- Lifts one corner of a 260 g ducted quadcopter. It turns anticlockwise seen from above, hangs under its motor and drives air down.
- Motor face: 1.5 mm shaft standing out 3.8 mm, and two M2 threads 5 mm apart, centred on it.
- Size class: 2.5 inches, in a duct of 34.8 mm radius at its narrowest. The floor is 17 mm below the motor's face.
- Hover: 0.64 N at about 21,000 rpm. Bursts: 3 N at 45,000 rpm, within 20 mN m.
- It must survive light knocks and be changed by the owner from below.
- The maker can't form polycarbonate thinner than 1 mm.
- Two to a craft, so 24,000 a year plus spares.

Thin trailing edges save torque, and there is little to spare at full speed. I round them off at 0.5 mm over most of the blade, which rules out polycarbonate in these moulds. Nylon fills them and bends in a knock.

Three cambered blades reach 31.7 mm, which leaves 3.1 mm to the duct. From 15 mm outward they hold a pitch of about 45 mm. They thin from 2.9 mm at the hub to 0.75 mm at the tip, since the pull of the spinning blade grows toward the root, and a 0.8 mm fillet spreads it there. I estimate 23 MPa at the root at 45,000 rpm, about half of what moist nylon bears; a spin test has to confirm it.

The hub is 10 mm across and 5 mm deep. The shaft centres it and two screws carry the torque, 20 / 5 = 4 N each.

The mould is gated on the axis, so the blades fill alike. Drilling the 1.5 mm bore then removes the gate.

The model, in CadQuery:

```python
"""Propeller CCW."""

import math
import cadquery as cq

M2_CLEAR = 2.2
LEAD_IN = 0.3
SHAFT_D = 1.5
PROP_SCREW_PITCH = 5  # standard T-mount
HUB_D, HUB_H, BLADES, CAMBER, ROOT_R = 10, 5, 3, 0.03, 0.8
BLADE = [  # distance from the axis; trailing edge across and down; leading edge across and down; greatest thickness; thickness of the trailing edge
    (2, -2.4, 3, 3, 2.4, 2.8, 1.6), (6, -2.1, 3.8, 6, 2, 2.8, 1.2), (9, -2.4, 5.7, 8, 1, 1.9, 0.6), (11.5, -2.9, 6.7, 8.8, 0.5, 1.4, 0.5),
    (15, -1.5, 5.8, 9.3, 0.7, 1.2, 0.5), (20, -0.6, 4.9, 8.9, 1.5, 1, 0.5), (26, -0.1, 4.2, 6.8, 2.3, 0.8, 0.5), (31.5, 0.5, 3.8, 3.6, 3.1, 0.7, 0.5)]
SWELL = 2.5  # brings a section to its listed greatest thickness or slightly over, some two fifths of the chord behind the nose


def blade_line(row, hand, t, thick=0):
    """The point at t along a section, from trailing to leading edge: on the mean line, or on the back (thick > 0) or the face (thick < 0)."""
    u, v0, down0, v1, down1, *_ = row
    chord = cq.Vector(0, hand * (v1 - v0), down0 - down1)
    rise = CAMBER * chord.Length * 4 * t * (1 - t) + thick / 2
    return cq.Vector(u, hand * v0, -down0) + chord * t + cq.Vector(0, 0, rise * chord.Length / abs(chord.y))


def blade_rows(count=15):
    """Sections at even steps, on a smooth curve through the rows of BLADE."""
    span = [row[0] for row in BLADE]
    rates = [[(q - p) / (b[0] - a[0]) for p, q in zip(a, b)] for a, b in zip(BLADE, BLADE[1:])]
    slopes = [rates[0], *([2 * p * q / (p + q) if p * q > 0 else 0 for p, q in zip(a, b)] for a, b in zip(rates, rates[1:])), rates[-1]]
    rows = []
    for step in range(count):
        u = span[0] + (span[-1] - span[0]) * step / (count - 1)
        k = min(sum(s <= u for s in span), len(span) - 1) - 1
        h = span[k + 1] - span[k]
        t = (u - span[k]) / h
        rows.append([(1 + 2 * t) * (1 - t) ** 2 * a + t * (1 - t) ** 2 * h * p + t * t * (3 - 2 * t) * b + t * t * (t - 1) * h * q for a, b, p, q in zip(BLADE[k], BLADE[k + 1], slopes[k], slopes[k + 1])])
    return rows


def blade(hand):
    """Cambered aerofoils with a round nose, which run out to a fine trailing edge."""
    sections = []
    for row in blade_rows():
        body, tail = row[-2:]
        way = [(1 - (k / 4) ** 2, k / 4) for k in range(-4, 5)]  # along the face, round the nose and along the back
        skin = cq.Edge.makeSpline(
            [blade_line(row, hand, t, side * (tail + SWELL * (body - tail / 2) * t)) for t, side in way],
            parameters=list(range(len(way))),
        )
        end = cq.Edge.makeSpline([skin.endPoint(), skin.startPoint()], tangents=[skin.tangentAt(1), skin.tangentAt(0)])
        sections.append(cq.Wire.assembleEdges([skin, end]))
    return cq.Workplane(obj=cq.Solid.makeLoft(sections))


def is_root(edge):
    """Whether an edge lies on the side of the hub, clear of its rims."""
    points = [edge.positionAt(t) for t in (0, 0.5, 1)]
    return all(math.hypot(p.x, p.y) < HUB_D / 2 + 0.01 and 0.01 - HUB_H < p.z < -0.01 for p in points)


def propeller(hand):
    prop = cq.Workplane("XY").circle(HUB_D / 2).extrude(-HUB_H).rotate((0, 0, 0), (0, 0, 1), -40 * hand)
    one = blade(hand)
    for k in range(BLADES):
        prop = prop.union(one.rotate((0, 0, 0), (0, 0, 1), 360 / BLADES * k))
    return (
        prop.edges().filter(is_root).fillet(ROOT_R)
        .pushPoints([(0, 0)]).cskHole(SHAFT_D, SHAFT_D + 2 * LEAD_IN, 90, HUB_H + 1)
        .rarray(PROP_SCREW_PITCH, 1, 2, 1).hole(M2_CLEAR, HUB_H + 1)
    )


result = propeller(1)
```
